- Closes the front of a submerged motor on a rescue buoy, holds its front bearing, and carries the whole motor on a mounting floor.
- Datum: the motor's axis, and the floor's rear face. The recess round it is 98 mm wide, with R1.5 in its corner.
- Floor: M5 bolts at ±29.7 mm both ways.
- Ahead: a controller housing, flush with the floor, bore 44 mm. Its M3 screws sit on the diagonals at radius 31.8 mm. The controller begins 11.5 mm ahead of the datum.
- Behind: the motor tube, bore 52.05 mm, outside 65 mm, with M3 threads at radius 29.3 mm, up, down and sideways. Windings begin 9 mm inside it.
- Bearing: 608 (22 x 7), its front level with the tube's end. The shaft ends there too.
- Three 5 mm phase wires pass through.
- 205 N forward thrust, 2.8 N m; salt water outside, dry inside.
- 2,000 a year.

Bearing and tube must share one axis, so the bearing seat and the rear spigot are turned in one chucking. Aluminium 6061 carries heat to the water, and hard anodising protects it.

A 96 mm flange, 6 mm thick, fills the recess and takes the four M5 bolts. Its thickness also gives thread for the housing's M3 screws and room for the countersunk heads of the tube's screws, which must lie flush.

Spigots on both sides, 9.5 mm and 7 mm long, stay clear of controller and windings. Each has a groove 1.5 mm deep for a 2 mm O-ring, squeezed by a quarter.

Thrust goes from the bearing's outer ring into a shoulder with an 18 mm relief, which frees the inner ring. The 4 mm web ahead has no shaft hole, so the controller's side stays closed off. Three 6 mm wire holes at radius 15.4 mm leave 1.4 mm of metal beside the bearing, and 0.5 mm round each wire for an insulating bush.

The part in OpenSCAD (millimetres):

```openscad
// Tail cover. X runs aft along the motor's axis, Z up. The mounting floor's rear face, the datum, lies at X = 33.5.

$fn = 192;
eps = 0.01;

INTAKE_FLOOR = 33.5;
MOTOR_FRONT = 39.5;
MOTOR_SCREW_R = 29.3;
MOTOR_BOLTS = [for (y = [-29.7, 29.7], z = [-29.7, 29.7]) [y, z]];  // on a circle of 84
STATOR_D = 52;
TAIL_D = 96;
TAIL_FRONT = 24;
WIRE_HOLE_R = 15.4;
WIRE_HOLE_D = 6;
CAN_BORE = 44;
CAN_SCREW_R = 31.8;
BEARING = [8, 22, 7];
BEARING_SEAT = BEARING[1] + 0.01;
GROOVE_WIDE = 2.65;
GROOVE_DEEP = 1.5;
O_RINGS = [[28, CAN_BORE], [43, STATOR_D]];  // middle of each groove, and the bore that it seals

function ring_of(count, radius, start = 45) =
    [for (k = [0 : count - 1]) radius * [cos(start + 360 * k / count), sin(start + 360 * k / count)]];

// A solid of revolution about Z from corners (along the axis, diameter).
module turned(profile) {
    rotate_extrude()
        polygon([for (p = profile) [p[1] / 2, p[0]]]);
}

// Turns Z aft, or forward, at each of the points (y, z).
module across(x, points = [[0, 0]], way = 1) {
    for (p = points)
        translate([x, p[0], p[1]])
            rotate([0, 90 * way, 0])
                children();
}

// A round hole that goes down from the origin.
module bore(d, depth) {
    translate([0, 0, -depth - eps])
        cylinder(d = d, h = depth + 2 * eps);
}

// For a screw ISO 10642 M3.
module countersunk(depth) {
    turned([[eps, 0], [eps, 6.8], [0, 6.8], [-1.7, 3.4], [-depth - eps, 3.4], [-depth - eps, 0]]);
}

module groove(x, sealed) {
    root = sealed - 2 * GROOVE_DEEP;
    turned([[x - GROOVE_WIDE / 2, root], [x - GROOVE_WIDE / 2, sealed],
            [x + GROOVE_WIDE / 2, sealed], [x + GROOVE_WIDE / 2, root]]);
}

TAIL_REAR = MOTOR_FRONT + BEARING[2];
TAIL_COVER = [
    [TAIL_FRONT, CAN_BORE - 1.1],
    [TAIL_FRONT + 1, CAN_BORE - 0.1],
    [INTAKE_FLOOR, CAN_BORE - 0.1],
    [INTAKE_FLOOR, TAIL_D - 1],
    [INTAKE_FLOOR + 0.5, TAIL_D],
    [MOTOR_FRONT - 0.5, TAIL_D],
    [MOTOR_FRONT, TAIL_D - 1],
    [MOTOR_FRONT, STATOR_D - 0.05],
    [TAIL_REAR - 1, STATOR_D - 0.05],
    [TAIL_REAR, STATOR_D - 1]
];
TAIL_POCKET = [
    [TAIL_FRONT - eps, 38],
    [TAIL_FRONT, 38],
    [TAIL_FRONT + 0.5, 37],
    [INTAKE_FLOOR, 37]
];
TAIL_SEAT = [
    [MOTOR_FRONT - 2, 18],
    [MOTOR_FRONT, 18],
    [MOTOR_FRONT, BEARING_SEAT],
    [TAIL_REAR - 0.5, BEARING_SEAT],
    [TAIL_REAR, BEARING[1] + 0.6],
    [TAIL_REAR + eps, BEARING[1] + 0.6]
];

// All that lies between a turned outline and its axis.
module filled(outline) {
    turned(concat([[outline[0][0], 0]], outline, [[outline[len(outline) - 1][0], 0]]));
}

// For the bolts into the hull, and the motor's three wires.
module tail_holes() {
    across(MOTOR_FRONT, MOTOR_BOLTS)
        bore(5.5, TAIL_REAR - TAIL_FRONT);
    across(TAIL_REAR, ring_of(3, WIRE_HOLE_R, 90))
        bore(WIRE_HOLE_D, TAIL_REAR - TAIL_FRONT);
}

TAIL_THICK = MOTOR_FRONT - INTAKE_FLOOR;

difference() {
    across(0)
        difference() {
            filled(TAIL_COVER);
            filled(TAIL_POCKET);
            filled(TAIL_SEAT);
            for (ring = O_RINGS)
                groove(ring[0], ring[1]);
        }
    tail_holes();
    across(INTAKE_FLOOR, ring_of(4, MOTOR_SCREW_R, 0), -1)
        countersunk(TAIL_THICK);
    across(INTAKE_FLOOR, ring_of(4, CAN_SCREW_R), -1)
        bore(3, TAIL_THICK);  // tapped M3
}
```
